Job: follow a cam and lift a toy helmet's yoke through a spring, so the helmet can be held shut without damage. Heights are from the cam's axis, x from the gearbox's middle.

- Cam track: acetal, x 6 to 9, radius 12 to 22.5 mm, rising at a pressure angle of 24°. Over its low part the tappet hangs from the lug with its nose at 12.5, 0.5 mm clear, so that the helmet shuts fully. Beside it, inside x 6, turns a 24.3 mm radius wheel.
- Guide: a channel 5.6 mm wide between ribs, from x 9.4 to a wall at 13.4, height 1 to 34.
- Yoke lug: height 39.3 to 42.3, with a 2 mm slot, open at the front, centred on x 8.9.
- Spring: outside 5 mm, inside 4, pressed to 23 mm under the lug. Preload about 6 N, 10 when held.

With the yoke held, the tappet must still rise 10 mm, and the spring must not go solid. One a toy, 100,000 a year, greased.

The cam is acetal, so this part is nylon: unlike plastics wear each other less. It is moulded, parted in mid-thickness.

A 3 mm round nose rides on the track. At 24° the cam pushes it sideways with nearly half its load. So a shoe 5.4 mm thick and 11.8 mm tall runs in the channel beside it, with 0.2 mm of play. The nose lies within the shoe's height, so the side push does not tip it. The inner edge stays at x 6.3, clear of the wheel.

The spring sits on the shoe's top at 16.3 mm, which gives its 23 mm. A stem, 1.8 mm wide, passes the lug's slot. Its 3.4 × 1.8 mm head rests on the lug and holds the preload, yet passes through the spring's 4 mm bore. Lower down the stem widens to 3.2 mm and meets the lug after 11 mm, before the coils close.

The model, in build123d:

```python
"""Tappet. Rides on the helmet track and lifts the yoke through a preloaded spring, which gives way if the helmet is held; y = 0 in its middle. z is from the floor, with the cam's axis at 155.7, and the brief's x is negative here."""

import math
from build123d import *

WALL = 1.4
DRAFT = 0.7
HIP_Y = -3
HIP_Z = 109
MODULE = 0.5
WALK_PINION = 24
IDLER = 52


def polar(centre, radius, angle):
    return centre[0] + radius * math.cos(math.radians(angle)), centre[1] + radius * math.sin(math.radians(angle))


def centres(a, b):
    return MODULE * (a + b) / 2


HIP = (HIP_Y, HIP_Z)
SHIFT_AT = polar(HIP, centres(IDLER, WALK_PINION), 127)
CAM_RISE = 31.5
CAM_AT = polar(SHIFT_AT, CAM_RISE, 90)
CASE_HALF = 15
HELMET_BASE = 12.5
HELMET_LIFT = 10
SLIDE_T = 3
GUIDE_PLAY = 0.1
GUIDE_BED = 0.2
SHOE_T = 5.4
TAPPET_X, TAPPET_STEM, TAPPET_SEAT, TAPPET_LUG, TAPPET_TRAVEL = -8.9, 1.8, 172, (195, 198), HELMET_LIFT + 1
PLANES = {"X": (Plane.YZ, 1), "Y": (Plane.XZ, -1), "Z": (Plane.XY, 1)}


def outline(points, inset=0, radius=0):
    anticlockwise = sum(a[0] * b[1] - a[1] * b[0] for a, b in zip(points, [*points[1:], points[0]])) > 0
    with BuildSketch() as sketch:
        Polygon(*(points if anticlockwise else points[::-1]), align=None)
        if inset:
            offset(amount=-inset, kind=Kind.INTERSECTION)
        if radius:
            fillet(sketch.vertices(), radius)
    return sketch.sketch


def oblong(u0, u1, v0, v1, inset=0, radius=0):
    return outline([(u0, v0), (u1, v0), (u1, v1), (u0, v1)], inset, radius)


def prism(sketch, axis, start, end, taper=DRAFT):
    """The sketch, drawn across the axis at start and extruded to end, narrowing by taper."""
    plane, way = PLANES[axis]
    base, toward = plane.offset(start * way), plane.z_dir * math.copysign(1, (end - start) * way)
    with BuildPart() as body:
        for face in sketch.moved(base.location).faces():
            with BuildPart() as lump:
                extrude(face, abs(end - start), dir=toward)
                if taper:
                    draft([side for side in lump.faces() if abs(side.normal_at().dot(toward)) < 0.5], Plane(base.origin, z_dir=toward), taper)
    return body.part


def post(at, diameter, axis, start, end, taper=0):
    """A round boss, pin or hole along the axis."""
    plane, way = PLANES[axis]
    length = abs(end - start)
    base = Plane(plane.offset(start * way).from_local_coords(at), z_dir=plane.z_dir * way * (end - start))
    if taper:
        return Solid.make_cone(diameter / 2, diameter / 2 - length * math.tan(math.radians(taper)), length, base)
    return Solid.make_cylinder(diameter / 2, length, base)


TAPPET_NOSE = CAM_AT[1] + HELMET_BASE
SLIDE_X, SHOE_LOW = (6.3, 9.5, CASE_HALF - WALL - GUIDE_BED - GUIDE_PLAY), CAM_AT[1] + 4.5  # clear of the cam's wheel, of its helmet track, and of the wall

(inner, step, outer), nose_z, half = SLIDE_X, TAPPET_NOSE + SLIDE_T / 2, TAPPET_STEM / 2
shoe = [(-inner, TAPPET_SEAT), (-inner, TAPPET_SEAT - 1.2), (-step, TAPPET_SEAT - 1.2), (-step, SHOE_LOW), (-outer, SHOE_LOW), (-outer, TAPPET_SEAT)]
with BuildPart() as tappet:
    add(prism(outline(shoe), "Y", -SHOE_T / 2, SHOE_T / 2, 0))
    add(prism(oblong(-step, -inner, nose_z, TAPPET_SEAT), "Y", -SLIDE_T / 2, SLIDE_T / 2, 0))
    add(post((0, nose_z), SLIDE_T, "X", -step, -inner))
    add(prism(oblong(TAPPET_X - half, TAPPET_X + half, TAPPET_SEAT, TAPPET_LUG[1]), "Y", -SLIDE_T / 2, SLIDE_T / 2, 0))
    add(prism(oblong(TAPPET_X - half - 0.7, TAPPET_X + half + 0.7, TAPPET_SEAT, TAPPET_LUG[0] - TAPPET_TRAVEL), "Y", -half, half, 0))  # stops before the spring goes solid
    add(prism(oblong(TAPPET_X - half - 0.8, TAPPET_X + half + 0.8, TAPPET_LUG[1], TAPPET_LUG[1] + 2), "Y", -half, half, 0))  # head, small enough to pass the spring

result = tappet.part
```
